- Job: close the 3.6 mm drive slot of a rodless air cylinder against cardboard dust, from outside, while a driver travels along the slot.
- Datum: the bore's axis and the barrel's mid-length.
- Seat: a recess 6.6 mm wide. Two magnet strips, each 1.5 mm wide, lie along its edges with their tops 14.5 mm from the axis; they must hold the part down.
- Ends: one M2.5 screw at 368.5 mm either side of mid-length, with a 4.5 mm head. The part is drawn taut before they are tightened. Nothing may reach beyond 373 mm.
- Driver: lifts the part by 5.1 mm over 13 degree ramps with 55 mm bend radii, through a passage 6.8 mm wide. Every stroke repeats this, at up to 3 m/s.
- -10 to +60 C.
- 1,500 a year.

The part must bend elastically at every pass and still be drawn down by magnets. Hard-rolled 301 stainless strip does both and does not rust.

- **Thickness 0.1 mm.** Over a 55 mm radius the stress is 193,000 × 0.1 / (2 × 55) = 175 MPa, low for hard spring strip. Twice the thickness would double it.
- **Width 6.2 mm.** This leaves 0.2 mm each side in the recess and 0.3 mm in the driver, and covers 1.3 mm of each magnet strip.
- **Ends.** A slot 3.7 x 2.7 mm at each screw gives 1.2 mm of movement for drawing the band taut. The 4.5 mm head covers the slot's width.
- **Length.** 743.6 mm from end to end as fitted, so each end stops at 371.8 mm. The hump over the driver takes up another 0.9 mm, so the flat strip is cut 744.5 mm long, with its slots 737.9 mm apart.

The strip comes from the reel with rounded edges, so only the slots and the end cuts are stamped. It is then blackened. The hump is not formed in; the driver makes it.

The model, in build123d:

```python
"""Cover band."""

import math
from build123d import *

PX = (1, 0, 0)
STROKE = 610
DEAD = 75  # driver's centre to the cylinder's end face, at the end of the stroke
LENGTH = STROKE + 2 * DEAD
PARKED = 7  # the driver is drawn this far from the near end of its stroke
SLIDE_Y = PARKED - STROKE / 2
RECESS_X = 13.5
STRIP_T = 1
COVER_W = 6.2
COVER_FOOT, COVER_LIFT, COVER_ANGLE, COVER_R = 45, 5.1, 13, 55  # the band's ramp up through the driver; its foot is measured from the driver's centre
COVER_T = 0.1  # each pass bends it to and fro with 175 to 250 MPa, half or less of what hard 301 strip endures
COVER_SLOPE = math.tan(math.radians(COVER_ANGLE))
COVER_KNEE = COVER_FOOT - COVER_LIFT / COVER_SLOPE
COVER_X = RECESS_X + STRIP_T
COVER_END, COVER_SLOT_W, COVER_SLOT_L = 8.2, 2.7, 3.7  # slotted, so that it can be drawn taut
COVER_SCREW_Y = 11.5


def across(y, way=1):
    """The plane across the bore at y. With way -1 its sketch axes are x and z; with 1 they are x and -z."""
    return Plane((0, y, 0), x_dir=PX, z_dir=(0, way, 0))


def band_path(x, lift, foot, knee, end):
    """The corners of the band's run from end to end, lifted where the driver stands."""
    return [(x, end - LENGTH / 2), (x, SLIDE_Y - foot), (x + lift, SLIDE_Y - knee),
            (x + lift, SLIDE_Y + knee), (x, SLIDE_Y + foot), (x, LENGTH / 2 - end)]


with BuildPart() as band:
    with BuildLine() as run:
        FilletPolyline(*band_path(COVER_X + COVER_T / 2, COVER_LIFT, COVER_FOOT, COVER_KNEE, COVER_END), radius=COVER_R)
    with BuildSketch(across(COVER_END - LENGTH / 2)):
        with Locations((COVER_X + COVER_T / 2, 0)):
            Rectangle(COVER_T, COVER_W)
    sweep(path=run.line)
    with BuildSketch(Plane.YZ.offset(COVER_X)):
        with GridLocations(LENGTH - 2 * COVER_SCREW_Y, 0, 2, 1):
            SlotOverall(COVER_SLOT_L, COVER_SLOT_W)
    extrude(amount=COVER_T, mode=Mode.SUBTRACT)

result = band.part
```
